An emergency stop button sits on top of an upright tube, 40 mm outside and 36 mm inside, on an indoor robot. The closure that holds it must take a 200 N blow from above and the twist that releases the button, and must come off for service. Taking the tube's axis and the closure's top face as datum, the button needs a 16 mm neck hole; its threaded neck reaches 10 mm down, with a nut 19 mm across flats, and below it a contact block about 24 mm across its corners. The tube's end lies 3 mm below the datum, and a 3.4 mm hole in its side lies 9 mm below. Twenty a year, powder coated.

A blow should go straight into the tube, so the cap has a 40 mm flange, 3 mm thick, that rests on the tube's end: 200 N on 239 mm² is under 1 MPa. A 35.7 mm spigot reaches to 15 mm below the top and centres the cap with 0.15 mm of play all round.

The side screw then only stops lifting and turning. It is an M3, tapped into the spigot's 3.1 mm wall at 9 mm below the top.

The inside is bored to 29.5 mm, which leaves nearly 4 mm round the nut's corners for a socket and lets the contact block through. The top stays 3 mm thick, well within the neck's 10 mm, with a 16.2 mm hole. A 1 mm chamfer softens the edge that hands meet. All of it is round, so it is turned from 6061 bar and cross-tapped in a jig.

Powder adds up to 0.1 mm to each face. It would close the hole to 16 mm, the neck's own size, clog the M3 thread, and jam the spigot if the tube is coated inside too. So the hole, the thread and the spigot are masked, which leaves the spigot at least 0.05 mm of play all round.

The model, in CadQuery:

```python
"""Stop cap."""

import cadquery as cq

LEAD_IN = 0.5
PANEL_PLAY = 0.2
POST_D = 40
POST_SPIGOT = 35.7
CAP_H, CAP_EDGE = 3, 1
CAP_L, CAP_TOP, CAP_BORE, CAP_SCREW = 15, 3, 29.5, 9
STOP_D = 16

button_d = STOP_D

cap = (
    cq.Workplane("XY")
    .circle(POST_D / 2)
    .extrude(-CAP_H)
    .faces(">Z")
    .edges()
    .chamfer(CAP_EDGE)
    .faces("<Z")
    .workplane()
    .circle(POST_SPIGOT / 2)
    .extrude(CAP_L - CAP_H)
    .faces("<Z")
    .edges()
    .chamfer(LEAD_IN)
    .faces("<Z")
    .workplane()
    .hole(CAP_BORE, CAP_L - CAP_TOP)
    .faces(">Z")
    .workplane()
    .hole(button_d + PANEL_PLAY)
)
screw = cq.Workplane("YZ", origin=(0, 0, -CAP_SCREW)).circle(3 / 2).extrude(POST_D)

result = cap.cut(screw)
```
